An operator's platform on a bolting rig has a hollow tower that carries the drill mast in front and the valve console behind. This part is the tower's front. Heights are above the platform's floor, in mm.

- Rotary actuator: axis level, at 490. Its flange is 290 in diameter and 22 thick, with eight M16 × 45 screws on a 255 circle and a pilot of 120, 10 deep.
- The actuator passes on about 14 kN m of bending and 15 kN m of twist about its axis.
- The tower's two side walls stand behind, 290 apart over their outsides.
- A 20 mm hose passes through at 130, and a 16 mm hose at 710.
- The console's hood is 290 wide inside, with its underside at 1,176. An M8 screw holds it from each side, at 1,110.
- 80 a year.

The actuator's bending sets the thickness. Shared by eight screws on a 255 mm circle, 14 kN m pulls the most loaded one with about 4 × 14 / (8 × 0.255) = 27 kN. A 20 mm plate gives each M16 screw 20 mm of thread, so no nuts are needed inside the tower.

The plate is laser-cut from S355, 290 mm wide and 1,168 mm high. The width matches flange, side walls and hood, and still leaves 19 mm of steel outside the nearest threads. The top ends 8 mm below the hood.

A 120.5 mm hole takes the pilot, which centres the actuator. The hoses pass through windows of 135 × 115 and 75 × 85 mm, with rounded corners and broken edges, so that couplings go through too.

The hood's M8 threads are tapped 19 mm deep into the plate's edges, where 6 mm of steel remains on either side.

The model, in CadQuery:

```python
"""Tower front. Heights run along y, from 120 mm below the platform's floor: the plate's foot is at y = 120."""

import cadquery as cq

BOTH = (-1, 1)
PITCH = {3: 0.5, 4: 0.7, 5: 0.8, 6: 1, 8: 1.25, 10: 1.5, 12: 1.75, 16: 2, 20: 2.5}  # ISO 261
EDGE_BREAK = 0.4  # chamfer on the cut edges that a hand meets
TOWER_HALF = 145
TOWER_TOP = 1300
TOWER_T = 20
FLOOR_H = 110
FLOOR_T = 10
CONSOLE_THREAD_L = 19
TILT_Z = 610
TILT_FOOT_PCD = 255
TOWER_FRONT_CORNERS = (-TOWER_HALF, FLOOR_H + FLOOR_T, TOWER_HALF, TOWER_TOP - 12)
TOWER_FRONT_WINDOW = (0, 255, 135, 115, 20)
TOWER_FRONT_OPENING = (0, 830, 75, 85, 15)


def panel(x0, y0, x1, y1):
    """A plate between two corners, centred on z = 0."""
    return cq.Workplane("XY", origin=((x0 + x1) / 2, (y0 + y1) / 2, 0)).box(x1 - x0, y1 - y0, TOWER_T)


def window(x, y, w, h, r):
    return cq.Workplane("XY", origin=(x, y, 0)).box(w, h, 2 * TOWER_T).edges("|Z").fillet(r)


def drill(d, depth, side, y):
    """A bore into the plate's left (-1) or right (1) edge."""
    return cq.Workplane("YZ", origin=(side * TOWER_HALF, y, 0)).circle(d / 2).extrude(-side * depth)


def tap(d, depth, side, y):
    """Blind threads, with the core hole three pitches deeper."""
    return drill(d, depth, side, y).union(drill(d - PITCH[d], depth + 3 * PITCH[d], side, y))


# Carries the rotary actuator
pilot = cq.Workplane("XY", origin=(0, TILT_Z, 0)).circle(120.5 / 2).extrude(TOWER_T, both=True)  # the actuator's pilot
part = (
    panel(*TOWER_FRONT_CORNERS)
    .cut(window(*TOWER_FRONT_WINDOW))
    .cut(window(*TOWER_FRONT_OPENING))
    .cut(pilot)
    .faces("|Z")
    .edges()
    .chamfer(EDGE_BREAK)
)
part = (
    part.faces(">Z")
    .workplane(origin=(0, TILT_Z, 0))
    .polarArray(TILT_FOOT_PCD / 2, 22.5, 360, 8)
    .hole(16)
)
for s in BOTH:
    part = part.cut(tap(8, CONSOLE_THREAD_L, s, TOWER_TOP - 70))

result = part
```
